Each jaw of a pneumatic gripper swings 90° outward and 2° inward, driven by a roller. Datum: pivot axis; x outward, z up along the closed jaw.

- Pivot: a 9.99 mm hardened pin, running in two bought bushes 10 × 12 × 10 mm.
- The jaw turns between walls 22 mm apart. A cover 10 mm thick lies on them from z = 30.5 up, with a notch for the jaw, 22.5 mm wide, that runs outward from x = −15.
- The roller, 15.99 mm across and 10.4 mm wide, moves straight along x = −17.5. It stands at z = −22.5 at 2° inward, −19.5 at 0° and +16.9 at 90°. It sits in the crosshead's fork, 10.7 mm wide inside and 20 mm outside, whose cheeks reach 7.5 mm from the roller's axis toward the pivot, and is already there when the jaw is fitted.
- 690 N along z at the roller must give at least 35 N m at 0°. The roller can press with 6.1 kN.
- Fingers bolt to either side face with M8 at z = 52 and 72, with 12 mm sleeves.
- Finger loads: 1,200 N along z, 35 N m sideways.
- Yearly need: 1,200.

A roller pressing with 6.1 kN on a narrow track calls for a hard surface over a tough core. The jaw is milled from 16MnCr5, case-hardened, then ground on flanks, bore and slot.

The roller runs in a 16 mm slot that leans 16.5° from z at 0° and curves at a radius of 60 mm. At 0° the roller travels 83 mm per radian, so 690 N gives 57 N m before friction. Further open, the slot turns across the roller's path and finishes the 90° swing. Its far end is open and flared, so the jaw slides over the fitted roller.

The body is 21.95 mm thick, and its flanks take the sideways moment from the walls. The arm is thinned to 10 mm to enter the fork. A 12 mm bore takes both bushes. The pad is 20.5 mm thick with M8 threads right through, so fingers fit either face.

The model, in CadQuery:

```python
"""Jaw."""

import math
import cadquery as cq

M8 = 8  # major diameter
EDGE = 0.4  # broken edges and the mouths of seats
MOUTH = 0.1  # a countersink reaches this far past the thread
JAW_SLOT_W = 22
SLEEVE_SEAT = (12, 2.6)  # diameter H8 and depth, for a 12 mm centring sleeve
CAM_IN, CAM_DOWN = 17.5, 19.5  # the cam pin from the pivot, jaws parallel
CAM_LEAN, CAM_R = math.radians(16.5), 60  # the slot's angle from the rod's line there, and its radius
CAM_SLOT_W, CAM_RUN_OUT, CAM_OVERHANG = 16, 0.5, 3
OVERTRAVEL = 2  # degrees past parallel, so that the work stops the jaws and not the piston
CAM_CENTRE = (-CAM_IN - CAM_R * math.cos(CAM_LEAN), -CAM_DOWN + CAM_R * math.sin(CAM_LEAN))


def piston_lift(jaw_angle):
    """How far the piston stands above its place with parallel jaws."""
    (x, z), turn = CAM_CENTRE, math.radians(jaw_angle)
    x, z = x * math.cos(turn) + z * math.sin(turn), z * math.cos(turn) - x * math.sin(turn)
    return CAM_DOWN + z - math.sqrt(CAM_R**2 - (x + CAM_IN) ** 2)


def along_cam(drop):
    """How far along its slot the roller is from its place with parallel jaws, when it stands that far below the pivot."""
    apart = math.hypot(*CAM_CENTRE)
    here, parallel = (math.acos((apart**2 + CAM_R**2 - CAM_IN**2 - d**2) / (2 * apart * CAM_R)) for d in (drop, CAM_DOWN))
    return CAM_R * (here - parallel)


RESERVE = math.floor(100 * abs(piston_lift(-OVERTRAVEL))) / 100  # 3.05 down
CAM_NEAR, CAM_MOUTH = along_cam(0) - CAM_RUN_OUT, along_cam(CAM_DOWN + RESERVE) + CAM_OVERHANG
PAD_IN, PAD_OUT, PAD_TOP, PAD_FOOT = -6, 14.5, 82.5, 32.5
JAW_W = JAW_SLOT_W - 0.05  # the ground flanks run greased on the slot's hard-anodised walls, which take the side loads
HUB_R, BACK_R, JAW_FILLET = 12, 32, 6.5
ARM_W, BOSS_R, SHOULDER_Z, ROOT_R = 10, 9, 1, 0.5  # the arm is thinned to enter the crosshead's fork
INNER_TIP, OUTER_TIP, FLARE_L, FLARE_W = 2.5, 4.5, 1.2, 0.7  # the prongs at the slot's mouth, and its lead-in
FINGER_Z = (52, 72)
JAW_BUSH_OD = 12
SIDES = (1, -1)
FRONT = (0, -1, 0)
BACK = (0, 1, 0)
RIGHT = (1, 0, 0)
LEFT = (-1, 0, 0)


def facing(way, x, y, z):
    """A place at (x, y, z) whose z axis points that way."""
    return cq.Location(cq.Plane((x, y, z), BACK if way[0] else RIGHT, way))


def polar(radius, angle, centre=(0, 0)):
    return (centre[0] + radius * math.cos(angle), centre[1] + radius * math.sin(angle))


def tapped(d, length, sunk=0):
    """A tapped through hole with its countersink, which lies on the floor of a seat if it is sunk."""
    r = d / 2
    section = [(0, -sunk), (r + MOUTH, -sunk), (r, -sunk - MOUTH), (r, -length), (0, -length)]
    return cq.Workplane("XZ").polyline(section).close().revolve(360, (0, 0), (0, 1)).val()


def seated(d, depth, corner=0):
    """A flat-bottomed seat with a lead-in; in a hardened piece its floor has a round corner."""
    section = [(0, 0), (d / 2 + EDGE, 0), (d / 2, -EDGE), (d / 2, -depth), (0, -depth)]
    room = cq.Workplane("XZ").polyline(section).close().revolve(360, (0, 0), (0, 1))
    if corner:
        room = room.faces("<Z").edges().fillet(corner)
    return room.val()


def nearest(*point):
    return cq.selectors.NearestToPointSelector(point)


def on_cam(along, across=0):
    """A point of the jaw, measured along its cam slot toward the mouth, and from the slot's middle toward the pivot."""
    return polar(CAM_R + across, -CAM_LEAN - along / CAM_R, CAM_CENTRE)


PRONG_TIPS = on_cam(CAM_MOUTH, CAM_SLOT_W / 2 + OUTER_TIP), on_cam(CAM_MOUTH, -CAM_SLOT_W / 2 - INNER_TIP)


def jaw_blank():
    """Pad, hub, arm, and a round back that keeps the cover's notch shut."""
    outer, inner = PRONG_TIPS
    hub, back = (polar(r, math.atan2(tip[1], tip[0]) + turn * math.acos(r / math.hypot(*tip))) for tip, r, turn in ((outer, HUB_R, 1), (inner, BACK_R, -1)))
    neck = (HUB_R, PAD_FOOT - (PAD_OUT - HUB_R))
    throat = (PAD_IN, math.sqrt(BACK_R**2 - PAD_IN**2))
    return (
        cq.Workplane("XZ")
        .moveTo(*throat)
        .lineTo(PAD_IN, PAD_TOP)
        .lineTo(PAD_OUT, PAD_TOP)
        .lineTo(PAD_OUT, PAD_FOOT)
        .lineTo(*neck)
        .lineTo(HUB_R, 0)
        .radiusArc(hub, HUB_R)
        .lineTo(*outer)
        .lineTo(*inner)
        .lineTo(*back)
        .radiusArc(throat, BACK_R)
        .close()
        .extrude(JAW_W / 2, both=True)
        .edges(nearest(neck[0], 0, neck[1]) + nearest(throat[0], 0, throat[1]))
        .fillet(JAW_FILLET)
        .edges("|Y and >Z")
        .chamfer(EDGE)
    )


def cam_slot():
    half = CAM_SLOT_W / 2
    root, flare, lip = ([on_cam(along, side * across) for side in SIDES] for along, across in ((CAM_NEAR, half), (CAM_MOUTH - FLARE_L, half), (CAM_MOUTH + FLARE_L, half + 2 * FLARE_W)))
    return (
        cq.Workplane("XZ")
        .moveTo(*root[0])
        .radiusArc(flare[0], CAM_R + half)
        .lineTo(*lip[0])
        .lineTo(*lip[1])
        .lineTo(*flare[1])
        .radiusArc(root[1], -(CAM_R - half))
        .threePointArc(polar(half, math.pi / 2 - CAM_LEAN - CAM_NEAR / CAM_R, on_cam(CAM_NEAR)), root[0])
        .close()
        .extrude(JAW_W, both=True)
    )


def jaw_relief():
    """What comes off the front flank of the arm, where the crosshead's cheek passes."""
    reach = 1.5 * BACK_R
    corner = (-math.sqrt(BOSS_R**2 - SHOULDER_Z**2), SHOULDER_Z)
    return (
        cq.Workplane("XZ", origin=(0, -ARM_W / 2, 0))
        .moveTo(0, -BOSS_R)
        .lineTo(reach, -BOSS_R)
        .lineTo(reach, -reach)
        .lineTo(-reach, -reach)
        .lineTo(-reach, SHOULDER_Z)
        .lineTo(*corner)
        .radiusArc((0, -BOSS_R), -BOSS_R)
        .close()
        .extrude(JAW_W)
        .edges(nearest(corner[0], -(ARM_W + JAW_W) / 2, corner[1]))
        .fillet(JAW_FILLET)
        .faces(">Y")
        .edges()
        .fillet(ROOT_R)
    )


relief = jaw_relief()
jaw = jaw_blank().cut(relief).cut(relief.mirror("XZ"))
jaw = jaw.faces("<Y or >Y").edges().chamfer(EDGE)
(x0, z0), (x1, z1) = PRONG_TIPS  # the arm's end leads into the fork
front_end, back_end = (nearest((x0 + x1) / 2, side * ARM_W / 2, (z0 + z1) / 2) for side in (-1, 1))
jaw = jaw.edges(front_end + back_end).chamfer(EDGE)
jaw = jaw.cut(cam_slot())
for way in (FRONT, BACK):
    jaw = jaw.cut(seated(JAW_BUSH_OD, JAW_W / 2).moved(facing(way, 0, way[1] * JAW_W / 2, 0)))
for way, x in ((LEFT, PAD_IN), (RIGHT, PAD_OUT)):  # fingers bolt to either face
    for z in FINGER_Z:
        place = facing(way, x, 0, z)
        jaw = jaw.cut(seated(*SLEEVE_SEAT, ROOT_R).moved(place))
        jaw = jaw.cut(tapped(M8, PAD_OUT - PAD_IN, SLEEVE_SEAT[1]).moved(place))

result = jaw
```
